Three motor leads, each 5.5 mm over a soft silicone jacket, leave a drone motor side by side at 13 mm pitch and must be held against tugs and vibration. The piece that grips them sits in a pocket 36 mm wide and 10 long, whose floor and roof are 7.2 apart once its clamp is closed, with the leads half way up. It also dams liquid potting poured against its inner end, and it lives with motor heat and rain. We need 500 a year.

Gripping soft jackets without cutting them calls for rubber, and motor heat for silicone. It is press moulded in one block with three holes, parted half way along them.

The block is 36 mm wide and 10 long, to fill the pocket. Its free height is 8.1, so closing the clamp to 7.2 squeezes it by 0.9, a ninth. That pressure holds the leads and closes the way for the potting. Rubber hardly loses volume, so the excess bulges out at the ends.

The holes are 5.5, the size of the jackets, and leave 1.3 mm of rubber above and below each lead. Corners are rounded by 1 mm.

The part in build123d (millimetres):

```python
"""Lead grommet. Its holes run along Z; it is drawn free, and the clamp presses it and the soft jackets by a ninth."""

from build123d import *

LEAD_D, LEAD_PITCH = 5.5, 13  # 10 AWG in silicone
LEAD_ROWS = (-LEAD_PITCH, 0, LEAD_PITCH)
GROMMET_L = 10
GROMMET_W = 36
GROMMET_ROOF = 9
GROMMET_SQUEEZE = 0.9
CLAMP_FLOOR = 1.5
CLAMP_Z = 0.3  # sunk into the mounting face
LEAD_Z = (CLAMP_Z + CLAMP_FLOOR + GROMMET_ROOF) / 2

height = 2 * (GROMMET_ROOF - LEAD_Z) + GROMMET_SQUEEZE
with BuildPart() as grommet:
    with BuildSketch():
        RectangleRounded(height, GROMMET_W, 1)
        with Locations(*[(0, y) for y in LEAD_ROWS]):
            Circle(LEAD_D / 2, mode=Mode.SUBTRACT)
    extrude(amount=GROMMET_L)

result = grommet.part
```
